Behind the back wall of a film slitter's electrical cabinet run the belts of the winding drives, and fitters reach them through an opening that must be closed whenever the machine runs, by something that comes off only with a tool. The opening is 332 mm wide and 672 mm high with 20 mm corner radii, in flat 2 mm sheet; from its centre, pilot holes for 4.2 mm tapping screws lie 178 mm to each side and 240 mm up and down. Push buttons begin 390 mm above the centre and the machine's side frame lies 255 mm to one side; one cover per machine, 30 a year, in a dry hall.

A flat plate is enough here, since it only has to cover an opening and stay put. At 380 × 720 mm it laps the wall by 24 mm on every side, and the screws sit in the middle of that lap, 12 mm from the plate's edge and 12 mm from the opening.

Four screws hold it, so a fitter needs a screwdriver to get at the belts but has little to undo. Their holes are 4.5 mm for 4.2 mm screws.

The sheet is 2 mm DC01. The cover then weighs 0.38 × 0.72 × 0.002 × 7850 = 4.3 kg, which one person holds in place with one hand while setting the first screw.

The top edge stays 30 mm below the push buttons. Corners have a 10 mm radius, as the plate is handled loose. It is laser cut in one pass, without folds, and powder coated.

The model, in OpenSCAD:

```openscad
// Drive hatch.

$fn = 96;

CLEAR_4 = 4.5;  // ISO 273
SHEET = 2;
HATCH = [380, 720];
HATCH_LAP = 24;
CORNER = 10;
eps = 0.01;

function corners(w, h) = [for (u = [-1, 1], v = [-1, 1]) [u * w / 2, v * h / 2]];

function hatch_screws(size) = corners(size[0] - HATCH_LAP, size[1] - 240);

module drill(d, z, points = [[0, 0]]) {
    for (p = points)
        translate([p[0], p[1], z[0] - eps])
            cylinder(d = d, h = z[1] - z[0] + 2 * eps);
}

module plate(w, h, t, r = 0) {
    linear_extrude(t)
        offset(r) offset(delta = -r)
            square([w, h], center = true);
}

module flat(w, h, t, r = 0, hole = 0, points = [[0, 0]]) {
    difference() {
        plate(w, h, t, r);
        if (hole > 0)
            drill(hole, [0, t], points);
    }
}

flat(HATCH[0], HATCH[1], SHEET, CORNER, CLEAR_4, hatch_screws(HATCH));
```
